A rotor arm's long member, for a spraying drone that folds by hand. Distances run outward from the fold pin. The inner end is bonded into a socket of 38.1 mm bore, from 36 to 96 mm, with a vertical 4 mm dowel at 47 mm. The motor's axis is at 672 mm; its mount grips the member from above, and a spray hanger from below, on vertical M4 bolts at 512 and 600 mm. A valve lead comes out underneath at 580 mm through an 8 mm grommet. Power and signal wires, a 10 mm bundle, run inside. Peak thrust is 132 N upward at the motor, and the rotor should tilt less than 1° under it. Expect rain, spray and knocks in transport. We build 40,000 a year.

The socket settles the outside at 38 mm, so wall and material are left. With 6061-T6 and a 1.2 mm wall, the second moment is 23,500 mm⁴.

At the socket's mouth the moment is 132 N × 576 mm = 76 N·m, or 61 MPa. If the section at the dowel holes carried everything, it would see 132 N × 625 mm over about 1,060 mm³, 78 MPa. Yield is about 275 MPa. The slope at the motor comes to 0.8°, inside the 1° asked, so a thinner wall would run out of stiffness long before strength.

The piece is sawn from drawn tube to 587 mm, drilled and anodised, and weighs about 220 g. It stops 49 mm short of the motor's axis. At the two clamp bolts the lower holes are 6.1 mm, so that spacers can go in and keep the bolts from flattening the tube.

CAD program (FreeCAD, mm):

```python
"""Side tube."""

import FreeCAD as App
import Part
from FreeCAD import Vector

SIDE_ARM = 672
SOCKET_START = 36
DOWEL_S = 47
TUBE_D, TUBE_WALL, TUBE_SHORT = 38, 1.2, 49     # the tube ends this far short of the motor's axis
TUBE_BOLTS, DROP_X = (-72, -160), -92
SPACER_HOLE = 6.1
VALVE_GROMMET = (8, 2, 4)               # hole, groove, bore
X, Y, Z = Vector(1, 0, 0), Vector(0, 1, 0), Vector(0, 0, 1)


def drill(shape, bores):
    """Drilled holes, each given as (at, along, d, depth)."""
    for at, along, d, depth in bores:
        # start 1 mm outside the tube
        shape = shape.cut(Part.makeCylinder(d / 2, depth + 1, at - along, along))
    return shape


def tube_length(arm):
    return arm - TUBE_SHORT - SOCKET_START


def arm_tube_bores(arm):
    """The tube lies along z, with z = 0 at its inner end, 36 mm out from the fold pin, and x is its underside."""
    dowel = X if arm == SIDE_ARM else Y
    bores = [(way * (TUBE_D / 2) + Z * (s - SOCKET_START), way * -1, d, TUBE_D + 1)
             for s, d, way in [(DOWEL_S, 4.1, dowel), *((arm + x, 4.5, X) for x in TUBE_BOLTS)]]
    bores += [(Vector(TUBE_D / 2, 0, arm + x - SOCKET_START), X * -1, SPACER_HOLE, 4) for x in TUBE_BOLTS]
    if arm == SIDE_ARM:
        bores.append((Vector(TUBE_D / 2, 0, arm + DROP_X - SOCKET_START), X * -1, VALVE_GROMMET[0], 4))
    return bores


d = TUBE_D
wall = TUBE_WALL
length = tube_length(SIDE_ARM)
bores = arm_tube_bores(SIDE_ARM)

tube = Part.makeCylinder(d / 2, length).cut(Part.makeCylinder(d / 2 - wall, length))

result = drill(tube, bores)
Part.show(result)
```
